Design the underside of a 27 g folding quadcopter. It carries the battery, the flight board and four folding arms. Datum: body centre, z = 0 at the ground, nose to -x.

- **Upper shell:** rim at z = 11.6, 31.6 wide and 29.4 long outside, 1 thick, with lobes of 5.5 radius round the posts. The arms swing in openings of its wall, whose ends stop them. Four posts, 3.4 diameter, end at z = 14.2 at x, y = ±16.3. Screws of 1.4 x 6 with 2.7 heads come from below.
- **Arms:** on the same axes, bore 5.92, underside at z = 12.7. Each swings 120° anticlockwise from the diagonal and carries a sprung bump of 0.7 radius, its free centre 3.2 from the axis, 216° round from the arm. It must hold at both ends.
- **Battery pack:** 8 g, 19.5 wide, x = -11.8 to 15.2, z = 4.3 to 14.1. It enters from the rear without tools and must stay in at 100 g. Its underside has a step at x = 12.6, 12 wide and 0.8 high. Its ears are 22 wide. At the rear a hump 8.4 wide rises to z = 17.1 round its connector, which must carry no load.
- **Flight board:** underside at z = 17.3, screws at (3.2, -12.3) and (-3.2, 12.3). It needs air, and its front lamps, at x = -6.3, shine down through the floor.

Keep 2 mm off the ground. 200,000 a year.

One ABS moulding can hold the floor, bay, pivots and latch, and at this volume it pays for the mould. The floor is 1 thick at the rim, and the bay hangs to z = 3.2.

Each pivot is a 5.8 boss, 3 high. A socket in its top stops the post at z = 14.2, so the screw clamps plastic to plastic and leaves the arm free. Two notches with rounded shoulders catch the arm's bump at the ends of travel.

The pack slides on two low rails between side ribs, under four hooks with ramped rear ends. Windows in the bay's bottom let mould steel form the hooks' undersides without slides. The hooks' walls rise to z = 17.3 and help two screw posts carry the board.

The latch is a 12 wide tongue cut from the bay floor. Its square catch bites 0.7: 7.8 N over 11 x 0.7 is 1.0 MPa. Pressing the rear tab frees it. Notches in the bay's sides let fingers reach the ears. Six floor slots admit air.

CAD program (CadQuery, mm):

```python
"""Lower shell."""

import math
import cadquery as cq

HINGE = 16.3  # the four fold axes stand at x, y = +-HINGE
FOLD = 120  # from the diagonal to the body's side, anticlockwise
WALL = 1
DRAFT = 1
SLIGHT_DRAFT = 0.5
GAP = 0.1
RIM_Z = 11.6
SIDE, END, LOBE_R = 15.8, 14.7, 5.5  # half width, half length and corner lobes, at the rim
SIDE_BLEND, END_BLEND = 6, 3
PAD_END = 15.8
PILOT_TAPER = 0.1
FLOOR_Z, FLOOR_BEVEL = RIM_Z + WALL, 25
BEAM_ROOT, BEAM_END = 2.3, 3  # half widths at the fold axis and at the pod
BEAM_LENGTH = 12.6
WALL_ENDS = (8.1, 5.6, 8.1, 5.6)  # along each folded arm the wall ends square here, not in a feather edge
BOSS_R, BOSS_Z, HEAD_ROOM_D, HEAD_SEAT_Z = 2.9, 15.6, 2.9, 12.9  # the root turns on a boss of the lower shell
POST_D, POST_Z, LEAD_IN = 3.4, 14.2, 0.3  # and on a post of the upper shell, which ends in a socket of the boss
BUMP_ANGLE, BUMP_R, BUMP_LIFT, BUMP_PRELOAD = 216, 0.7, 0.4, 0.2
SHOULDER_R, NOTCH_R, NOTCH_FLANK, NOTCH_SPAN = 0.3, 2.3, 60, 46  # the span lies between the centres of its two shoulders
BAY_FRONT, BAY_REAR, BAY_SIDE, BAY_INSIDE, BAY_Z, BAY_CORNER, BAY_EDGE = -13.6, 13.6, 11, 9.9, 3.2, 0.9, 0.6
BAY_FLOOR = BAY_Z + WALL
RAIL_Y, RAIL_W, SIDE_RIBS, SIDE_RIB_R = 7.7, 0.8, (-9.6, 7.4), 0.5  # they seat the pack, so that the connector carries no load
PACK_FRONT = -11.8
PACK_SIDE = 9.75
PACK_WALL = 1.05
CELL_T = 7
CELL_SWELL = 0.75
PACK_Z = BAY_FLOOR + GAP
CELL_Z = PACK_Z + PACK_WALL
LID_Z = CELL_Z + CELL_T + CELL_SWELL
PACK_TOP = LID_Z + WALL
EAR_TOP = RIM_Z - 0.2
FINGER_NOTCH_R = 4
HOOK_X, HOOK_L, HOOK_LIP, HOOK_H, HOOK_RAMP = (-6, 10.7), 3, 1.1, 1.3, (1.4, 0.8)
LATCH_ROOT, LATCH_X, LATCH_END, LATCH_W, LATCH_SLOT = 2.4, 12.7, 16.4, 12, 1  # a tongue that ends in a thumb tab
LATCH_BITE = 0.7
LATCH_CREST = 0.4
LATCH_RAMP = 1.5
VENT_Y, VENT_W, VENT_L, VENTS = 12.8, 1.8, 3, (-6.6, 0, 6.6)  # in the floor beside the bay; the front lamps shine through the first pair
PLUG_H = 3
CONTACT_Z = PACK_TOP + 2 * GAP + PLUG_H / 2
BOARD_Z = CONTACT_Z + PLUG_H / 2
BOARD_SCREWS, BOARD_POST_D = ((3.2, -12.3), (-3.2, 12.3)), 3
PILOT_D = 1.1
CLEAR_D = 1.5
HINGES = [
    cq.Location((0, 0, 0), (0, 0, 1), 90 * k) * cq.Location((-HINGE, -HINGE, 0), (0, 0, 1), 225) for k in range(4)
]  # x runs out along the diagonal
HOOKS = [(x, side) for x in HOOK_X for side in (-1, 1)]


def polar(radius, angle):
    return cq.Vector(radius * math.cos(math.radians(angle)), radius * math.sin(math.radians(angle)), 0)


def lean(height, angle=DRAFT):
    return height * math.tan(math.radians(angle))


def oblong(x0, x1, half, corner=0):
    sketch = cq.Sketch().push([((x0 + x1) / 2, 0)]).rect(x1 - x0, 2 * half).reset()
    if corner:
        sketch = sketch.vertices().fillet(corner).reset()
    return sketch


def prism(sketch, z0, z1, draft=0, x=0, y=0):
    """The sketch, lying at z0, drawn to z1; it narrows that way by the draft."""
    return cq.Workplane("XY", origin=(x, y, z0)).placeSketch(sketch).extrude(z1 - z0, taper=draft)


def cone(x, y, z0, z1, r0, r1):
    return cq.Workplane(obj=cq.Solid.makeCone(r0, r1, z1 - z0, cq.Vector(x, y, z0)))


def square_with_lobes(z, side, end, centre, radius, side_blend, end_blend):
    lobe = cq.Vector(centre, centre, 0)
    at_side = cq.Vector(centre - math.sqrt((radius + side_blend) ** 2 - (side + side_blend - centre) ** 2), side + side_blend, 0)
    at_end = cq.Vector(end + end_blend, centre - math.sqrt((radius + end_blend) ** 2 - (end + end_blend - centre) ** 2), 0)
    first, last = (lobe + (blend - lobe).normalized() * radius for blend in (at_side, at_end))
    middle = lobe + polar(radius, 45)
    corner = [(at_side.x, side), (first.x, first.y), (middle.x, middle.y), (last.x, last.y), (end, at_end.y)]
    outline = cq.Workplane("XY", origin=(0, 0, z)).moveTo(-at_side.x, side)
    for sx, sy in ((1, 1), (1, -1), (-1, -1), (-1, 1)):
        points, blends = [(sx * x, sy * y) for x, y in corner], (side_blend, end_blend)
        if sx != sy:
            points, blends = points[::-1], blends[::-1]
        outline = (
            outline.lineTo(*points[0])
            .radiusArc(points[1], -blends[0])
            .threePointArc(points[2], points[3])
            .radiusArc(points[4], -blends[1])
        )
    return outline.close()


def body_outline(z, inset=0):
    return square_with_lobes(z, SIDE - inset, END - inset, HINGE, LOBE_R - inset, SIDE_BLEND + inset, END_BLEND + inset)


def beam_side(x):
    return BEAM_ROOT + (BEAM_END - BEAM_ROOT) * x / BEAM_LENGTH


def mouth_outline(wall_end, grow=0):
    """What the arm sweeps. The upper shell is open there, and the opening's two ends are the stops; the floor closes it from below."""
    far, end = BEAM_LENGTH, wall_end + grow
    opened = [cq.Vector(x, -beam_side(x) - grow, 0) for x in (0, far)]
    folded = [
        polar(x, FOLD) + polar(beam_side(x) + grow + back, FOLD + 90)
        for x, back in ((far, 0), (end, 0), (end, 1.2), (0, 1.2))
    ]
    return [(p.x, p.y) for p in (*opened, polar(far, FOLD / 2), *folded)]


def bay_room():
    room = prism(oblong(BAY_FRONT + WALL, PAD_END + 2, BAY_INSIDE, 5 * GAP), FLOOR_Z, BAY_FLOOR, SLIGHT_DRAFT)
    return room.faces("<Z").edges().fillet(3 * GAP)


def hook_window(x, side):
    """The steel that forms the underside of a hook comes up through the bay's bottom."""
    sketch = oblong(-HOOK_L / 2 - 2 * GAP, HOOK_L / 2 + 2 * GAP, HOOK_LIP / 2 + GAP)
    return prism(sketch, BAY_Z, PACK_TOP + GAP + WALL, SLIGHT_DRAFT, x, side * (BAY_INSIDE - HOOK_LIP / 2))


def hook_head(x, y):
    """Its rear end is a ramp, which leads the pack in."""
    end, under = HOOK_L / 2 - GAP, PACK_TOP + GAP
    return (
        cq.Workplane("XZ", origin=(x, y, 0))
        .polyline([(-end, under), (end - HOOK_RAMP[0], under), (end, under + HOOK_RAMP[1]), (end, under + HOOK_H), (-end, under + HOOK_H)])
        .close()
        .extrude(HOOK_LIP / 2 + GAP, both=True)
    )


def finger_notch(side):
    front, middle = BAY_REAR - FINGER_NOTCH_R, EAR_TOP - FINGER_NOTCH_R
    return (
        cq.Workplane("XZ", origin=(0, side * (LATCH_W + LATCH_SLOT) / 2, 0))
        .moveTo(BAY_REAR, EAR_TOP)
        .lineTo(PAD_END, EAR_TOP)
        .lineTo(PAD_END, 0)
        .lineTo(front - lean(middle), 0)
        .lineTo(front, middle)
        .radiusArc((BAY_REAR, EAR_TOP), FINGER_NOTCH_R)
        .close()
        .extrude(-side * BAY_SIDE)
    )


def pivot_boss():
    """The bump rests on the shoulder that lies toward the middle of the fold, and so presses the arm against its stop."""
    seated, centre = BOSS_R + BUMP_R - BUMP_LIFT + BUMP_PRELOAD, BOSS_R - SHOULDER_R
    aside = math.degrees(math.acos((seated**2 + centre**2 - (BUMP_R + SHOULDER_R) ** 2) / (2 * seated * centre)))
    shoulder = polar(centre, NOTCH_SPAN / 2)
    outer, crest = polar(BOSS_R + 1, NOTCH_SPAN / 2), polar(BOSS_R, NOTCH_SPAN / 2)
    flank = shoulder + polar(SHOULDER_R, NOTCH_SPAN / 2 - NOTCH_FLANK)
    foot = flank + polar((flank.x - NOTCH_R) / math.sin(math.radians(NOTCH_FLANK - NOTCH_SPAN / 2)), NOTCH_SPAN / 2 - NOTCH_FLANK - 90)
    notch = (
        cq.Workplane("XY", origin=(0, 0, FLOOR_Z))
        .moveTo(outer.x, outer.y)
        .lineTo(crest.x, crest.y)
        .radiusArc((flank.x, flank.y), SHOULDER_R)
        .lineTo(foot.x, foot.y)
        .lineTo(foot.x, -foot.y)
        .lineTo(flank.x, -flank.y)
        .radiusArc((crest.x, -crest.y), SHOULDER_R)
        .lineTo(outer.x, -outer.y)
        .close()
        .extrude(BOSS_Z - FLOOR_Z)
    )
    boss = cq.Workplane("XY", origin=(0, 0, FLOOR_Z)).circle(BOSS_R).extrude(BOSS_Z - FLOOR_Z)
    boss = boss.faces(">Z").edges().chamfer(LEAD_IN)
    for angle in (BUMP_ANGLE + aside - NOTCH_SPAN / 2, BUMP_ANGLE + FOLD - aside + NOTCH_SPAN / 2):
        boss = boss.cut(notch.rotate((0, 0, 0), (0, 0, 1), angle))
    socket = cq.Workplane("XY", origin=(0, 0, POST_Z)).circle((POST_D + GAP) / 2).extrude(BOSS_Z - POST_Z)
    return boss.cut(socket)


def make_floor():
    floor = body_outline(RIM_Z, WALL + GAP).extrude(WALL)
    bevelled = cq.Workplane(
        obj=cq.Solid.makeLoft([body_outline(RIM_Z, lean(WALL, FLOOR_BEVEL)).val(), body_outline(FLOOR_Z).val()], True)
    )
    for hinge, wall_end in zip(HINGES, WALL_ENDS):
        mouth = (
            cq.Workplane(cq.Plane(hinge))
            .workplane(offset=RIM_Z)
            .polyline(mouth_outline(wall_end, -GAP))
            .close()
            .extrude(WALL)
        )
        floor = floor.union(bevelled.intersect(mouth))
    vents = (
        cq.Workplane("XY", origin=(0, 0, RIM_Z))
        .pushPoints([(x, side * VENT_Y) for x in VENTS for side in (-1, 1)])
        .slot2D(VENT_L, VENT_W)
        .extrude(WALL)
    )
    return floor.cut(vents)


def make_lower_shell():
    bay = prism(oblong(BAY_FRONT, BAY_REAR, BAY_SIDE, BAY_CORNER), RIM_Z, BAY_Z, SLIGHT_DRAFT)
    shell = make_floor().union(bay.faces("<Z").edges().fillet(BAY_EDGE))
    shell = shell.cut(bay_room())
    for side in (-1, 1):
        shell = shell.cut(finger_notch(side))
    # The pivots' bosses, with the screws' seats
    boss = pivot_boss().val()
    for hinge in HINGES:
        shell = shell.union(cq.Workplane(obj=boss.moved(hinge)))
    for diameter, top in ((HEAD_ROOM_D, HEAD_SEAT_Z), (CLEAR_D, POST_Z)):
        shell = shell.cut(
            cq.Workplane("XY", origin=(0, 0, RIM_Z))
            .rarray(2 * HINGE, 2 * HINGE, 2, 2)
            .circle(diameter / 2)
            .extrude(top - RIM_Z)
        )
    # Posts for the flight board
    for x, y in BOARD_SCREWS:
        shell = shell.union(cone(x, y, FLOOR_Z, BOARD_Z, BOARD_POST_D / 2 + GAP / 2, BOARD_POST_D / 2))
        shell = shell.cut(cone(x, y, FLOOR_Z, BOARD_Z, (PILOT_D - PILOT_TAPER) / 2, PILOT_D / 2))
    # Four hooks hold the pack down and carry the board
    stem = oblong(-HOOK_L / 2, HOOK_L / 2, WALL / 2 + GAP / 2)
    for x, side in HOOKS:
        shell = shell.union(prism(stem, FLOOR_Z, BOARD_Z, SLIGHT_DRAFT, x, side * (BAY_INSIDE + WALL / 2 + GAP / 2)))
        shell = shell.cut(hook_window(x, side))
        shell = shell.union(hook_head(x, side * (BAY_INSIDE - HOOK_LIP / 2 + 2 * GAP)))
    # The pack slides on two rails, between four ribs, up to two stops
    rail = oblong(PACK_FRONT, BAY_REAR - FINGER_NOTCH_R - WALL / 2, RAIL_W / 2, RAIL_W / 3)
    stop = oblong(BAY_FRONT + WALL / 2, PACK_FRONT, WALL / 2)
    for way in (1, -1):
        shell = shell.union(prism(rail, BAY_FLOOR, PACK_Z, y=way * RAIL_Y))
        for x in SIDE_RIBS:
            root = SIDE_RIB_R + lean(FLOOR_Z - BAY_FLOOR, SLIGHT_DRAFT)
            shell = shell.union(cone(x, way * (BAY_INSIDE - GAP + SIDE_RIB_R), BAY_FLOOR, FLOOR_Z, root, SIDE_RIB_R))
        shell = shell.union(prism(stop, BAY_FLOOR, BAY_FLOOR + 3, y=way * PACK_SIDE / 2))
    # Latch: the catch is square to the pull, and lets go only when its tab is pressed down
    shell = shell.union(prism(oblong(LATCH_X - 1, LATCH_END, LATCH_W / 2, WALL), BAY_Z, BAY_FLOOR))
    slot = oblong(LATCH_ROOT, LATCH_END + 1, LATCH_SLOT / 2, LATCH_SLOT / 3)
    for way in (1, -1):
        shell = shell.cut(prism(slot, BAY_Z, PACK_Z, y=way * (LATCH_W + LATCH_SLOT) / 2))
    crest, top = LATCH_X + LATCH_CREST, PACK_Z + LATCH_BITE
    catch = (
        cq.Workplane("XZ")
        .polyline([(LATCH_X, BAY_FLOOR), (crest + LATCH_RAMP, BAY_FLOOR), (crest, top), (LATCH_X, top)])
        .close()
        .extrude((LATCH_W - WALL) / 2, both=True)
    )
    return shell.union(catch)


result = make_lower_shell()
```
